Design the housing, without cover, for a router's driver board. It hangs under the frame's rear cross tube, open side down. 120 a year.

Datum: the tube's underside, at its back face.
- Tube: two M5 rivet nuts in the back face, 60 mm apart, 20 mm up, heads 0.6 mm proud.
- Board: 94 x 98 x 1.6 mm, parts 18 mm high, five screws. Three corners are cut off by 6 mm; the rear right one has a notch for the socket, 14 mm deep from the rear edge and 37 mm long.
- Rear side: 30 mm fan (holes on a 24 mm square), 25 mm round supply socket, USB plug.
- Cables, already fitted with plugs, leave left and right through grommets for 12 and 16 mm holes in a 3 mm wall.
- The side toward the cutter stays shut against chips.
- Room: 57 mm either side of the bolts' middle and 55 mm behind the tube. A belt runs 4 mm above the datum, from 15 mm behind the tube.
- Plugging in pushes with 50 N. The board gives off 9 W.

The board sets the size: 98 x 102 mm inside leaves 2 mm round it. With 3 mm walls the box is 104 x 108 x 40 mm. Bosses 7 mm high lift the board off the floor, and four corner posts take the cover's screws.

It hangs by a lug, 80 mm wide and 6 mm thick, that rises behind the tube in front of the belt. Shallow recesses clear the rivet nuts' heads. A 50 N push at the socket, 21.5 mm below the lug's root, bends the 3 mm floor there to 9 MPa at most.

The fan sits on a 4 mm pad that gives its screws depth. Each grommet hole is open to the rim by a slot 1 mm narrower than the hole, so a grommet snaps in with its cables and plugs already on.

Bosses, lug and openings on three sides would need a mould with slides. At 120 a year I print it in PA12.

The model, in FreeCAD:

```python
"""Driver box, drawn upside down: the floor's outer face, which lies against the tube's underside, is z = 0, and z points down.
x points to the rear, with the tube's back face at x = 2; y points to the right, with the bolts' middle at y = 0."""

import math

import FreeCAD as App
import Part
from FreeCAD import Vector

CLEARANCE = {2: 2.4, 3: 3.4, 4: 4.5, 5: 5.5, 6: 6.6, 8: 9}
COUNTERBORE = {4: 8, 5: 8.5, 6: 11}
RIVET_NUT_HEAD = 0.6
FRAME_L = 700
TUBE_SIDE = 32
TUBE_Z = 140
TUBE_BOTTOM = TUBE_Z - TUBE_SIDE / 2
BOX_AT, BOX_SIZE, BOX_WALL, BOX_ROUND, BOX_POST = (348, -108), (104, 108, 40), 3, 4, 4.5
BOX_LUG, BOX_BOLT, BOX_BOLT_Z = (6, 80, 28), 30, TUBE_Z + 4  # it hangs by a lug on the rear tube's back
PILOT_D = 2.3
BOARD_BOSS_D = 7
BOARD_UP = 10
BOARD_T = 1.6
BOARD_POSTS = [(-40, 43), (-40, -43), (40, -43), (27, 16), (27, 43)]
SOCKET_AT, USB_Y, USB_AXIS, USB_WINDOW = (29, 21.5), 1, 6.1, (15, 12)  # USB_AXIS: above the board; a mini-B plug's body is 10.6 x 8.5
FAN_AT = (-24, 22)
FAN_PAD = 4
FAN_LEAD_D = 1
FAN_LEAD_Y = -42
FAN_SIDE = 30
FAN_HOLES = 24
FAN_BORE = 27.6
GROMMETS_AT = ((-33, 29), (-10, 31.5))
GROMMET_SIZES = ((16, 12, 21), (12, 8, 16))
UP = Vector(0, 0, 1)
X_POS = Vector(1, 0, 0)
X_NEG = Vector(-1, 0, 0)
BOTH = (1, -1)


def hole(at, out, d, depth):
    """A hole that enters a face at the point `at`; `out` points out of that face."""
    return Part.makeCylinder(d / 2, depth, Vector(*at), out * -1)


BOX_POSTS = [(a * (BOX_SIZE[0] / 2 - BOX_POST), b * (BOX_SIZE[1] / 2 - BOX_POST)) for a in BOTH for b in BOTH]
BOX_LUG_X, BOX_BACK = FRAME_L / 2 - BOX_AT[0], BOX_SIZE[0] / 2
FAN_SEAT = (BOX_BACK + FAN_PAD, *FAN_AT)
SOCKET_THREAD = 25

long, wide, high = BOX_SIZE
box = Part.makeBox(long, wide, high, Vector(-long / 2, -wide / 2, 0))
box = box.makeFillet(BOX_ROUND, [e for e in box.Edges if abs(e.CenterOfMass.z - high / 2) < 0.01])

cavity = Part.makeBox(long - 2 * BOX_WALL, wide - 2 * BOX_WALL, high, Vector(BOX_WALL - long / 2, BOX_WALL - wide / 2, BOX_WALL))
posts = []
for x, y in BOX_POSTS:
    post = Part.makeCylinder(BOX_POST - 1, high + 2 * BOX_WALL)
    post.rotate(Vector(0, 0, 0), UP, math.degrees(math.atan2(y, x)))  # the seam lies in the corner
    post.translate(Vector(x, y, 0))
    posts.append(post)
box = box.cut(cavity.cut(posts))

bosses = [Part.makeCylinder(BOARD_BOSS_D / 2, BOARD_UP, Vector(x, y, 0)) for x, y in BOARD_POSTS]
lug = Part.makeBox(*BOX_LUG, Vector(BOX_LUG_X, -BOX_LUG[1] / 2, -BOX_LUG[2]))
pad_side = FAN_SIDE + 2
pad = Part.makeBox(FAN_PAD, pad_side, pad_side, Vector(BOX_BACK, FAN_AT[0] - pad_side / 2, FAN_AT[1] - pad_side / 2))
box = box.multiFuse(bosses + [lug, pad]).removeSplitter()

cuts = []
for s in BOTH:
    bolt = (BOX_LUG_X, s * BOX_BOLT, TUBE_BOTTOM - BOX_BOLT_Z)
    cuts.append(hole(bolt, X_NEG, CLEARANCE[5], BOX_LUG[0]))
    cuts.append(hole(bolt, X_NEG, COUNTERBORE[5], RIVET_NUT_HEAD))
cuts += [hole((x, y, high), UP, PILOT_D, 10) for x, y in BOX_POSTS]
cuts += [hole((x, y, BOARD_UP), UP, PILOT_D, BOARD_UP - 1.5) for x, y in BOARD_POSTS]
for a in BOTH:
    for b in BOTH:
        at = (FAN_SEAT[0], FAN_AT[0] + a * FAN_HOLES / 2, FAN_AT[1] + b * FAN_HOLES / 2)
        cuts.append(hole(at, X_POS, PILOT_D, FAN_PAD + BOX_WALL))
cuts.append(hole(FAN_SEAT, X_POS, FAN_BORE, FAN_PAD + BOX_WALL))
cuts.append(hole((BOX_BACK, *SOCKET_AT), X_POS, SOCKET_THREAD + 0.2, BOX_WALL))

for s, (x, z), size in zip(BOTH, GROMMETS_AT, GROMMET_SIZES):  # each snaps in from the rim, on its cables
    r, half = size[0] / 2, (size[0] - 1) / 2
    rise = math.sqrt(r ** 2 - half ** 2)
    y = s * wide / 2 - BOX_WALL
    right, left = Vector(x + half, y, z + rise), Vector(x - half, y, z + rise)
    arc = Part.Arc(right, Vector(x, y, z - r), left).toShape()
    slot = Part.makePolygon([left, Vector(x - half, y, z + high), Vector(x + half, y, z + high), right])
    cuts.append(Part.Face(Part.Wire([arc] + slot.Edges)).extrude(Vector(0, 2 * BOX_WALL, 0)))

usb_z = BOARD_UP + BOARD_T + USB_AXIS
cuts.append(Part.makeBox(2 * BOX_WALL, *USB_WINDOW, Vector(BOX_BACK - BOX_WALL, USB_Y - USB_WINDOW[0] / 2, usb_z - USB_WINDOW[1] / 2)))
lead_w, lead_h = 3 * FAN_LEAD_D + 0.4, FAN_LEAD_D + 0.4
cuts.append(Part.makeBox(2 * BOX_WALL, lead_w, lead_h, Vector(BOX_BACK - BOX_WALL, FAN_LEAD_Y - lead_w / 2, high - lead_h)))

result = box.cut(cuts).removeSplitter()
Part.show(result)
```
